A robot's flat 4 mm steel base plate reaches forward to a caster and needs stiffening along both sides. Lengths are ahead of the drive axle, heights below the plate's underside.
- The caster's swivel is at 347, its wheel up to 22 further. With shocks it pushes up with 600 N, shared by two sides.
- Screwed side walls hold the plate stiff as far as 142.
- A cross rib, 30 deep, meets it at 310.
- At 62 and 298, on the right side, steel strips 20 wide and 4 thick pass across, directly under the plate.
- A cable grommet for a 14 mm hole sits at 250, 12 down.
- The raised drive tyre, radius 70, has its middle 1 ahead and 90 down.
- Splashes of detergent.
- 2,000 a year, left and right together.

Bending is worst at the last wall screw: 300 N × 227 mm = 68 N m for each side. A flat bar on edge is the simplest answer, 4 mm mild steel, laser-cut, welded under the plate and coated with it. At 30 mm deep the bar alone sees 113 MPa, without counting the plate's help.

It runs from 37 to 352 mm, so it overlaps the walls and reaches past the swivel. The rear end tapers to 10 mm, which keeps about 18 mm from the raised tyre; at full depth it would almost touch. The front end tapers too.

Two notches, 22 mm wide and 5.5 deep, let the strips through. The front one leaves 24.5 mm of depth where the moment is small. The cable hole lies near mid-depth, where it costs little strength.

Two tabs, 14 mm wide, enter the base plate by 3.5 mm and set the rib straight for welding. One shape fits both sides.

The model, in CadQuery:

```python
"""Side rib. u = 178 is the drive axle, and v = 0 the plate's underside, with v upward; the steel strips pass through the notches. FRAME_Z and RIB_WAY_Z are heights above the floor."""

import cadquery as cq

PLATE = 4
FRAME_Z = 176  # top of the base plate
UNDER_Z = FRAME_Z - PLATE
RIB_Y = (215, 530)
RIB_H = 30
RIB_WAY_Y = 428
RIB_WAY_Z = 160
STRIKE_Y = (240, 476)

TAB_W, RIB_TABS = 14, (290, 440)

rear, front = RIB_Y
rib = (
    cq.Workplane("XY")
    .polyline([(rear, 0), (rear, -10), (rear + 45, -RIB_H), (front - 25, -RIB_H), (front, -10), (front, 0)])
    .close()
    .extrude(PLATE)
    .edges(cq.selectors.NearestToPointSelector((rear + 45, -RIB_H, PLATE / 2)))
    .fillet(20)
    .edges(cq.selectors.NearestToPointSelector((front - 25, -RIB_H, PLATE / 2)))
    .fillet(10)
)
tabs = cq.Workplane("XY").pushPoints([(y, 0) for y in RIB_TABS]).rect(TAB_W, 2 * PLATE - 1).extrude(PLATE)
notches = (
    cq.Workplane("XY")
    .pushPoints([(y, 0) for y in STRIKE_Y])
    .rect(22, 2 * PLATE + 3)
    .extrude(PLATE)
    .edges("|Z")
    .fillet(1)
)
way = cq.Workplane("XY").center(RIB_WAY_Y, RIB_WAY_Z - UNDER_Z).circle(14 / 2).extrude(PLATE)

result = rib.union(tabs).cut(notches).cut(way)
```
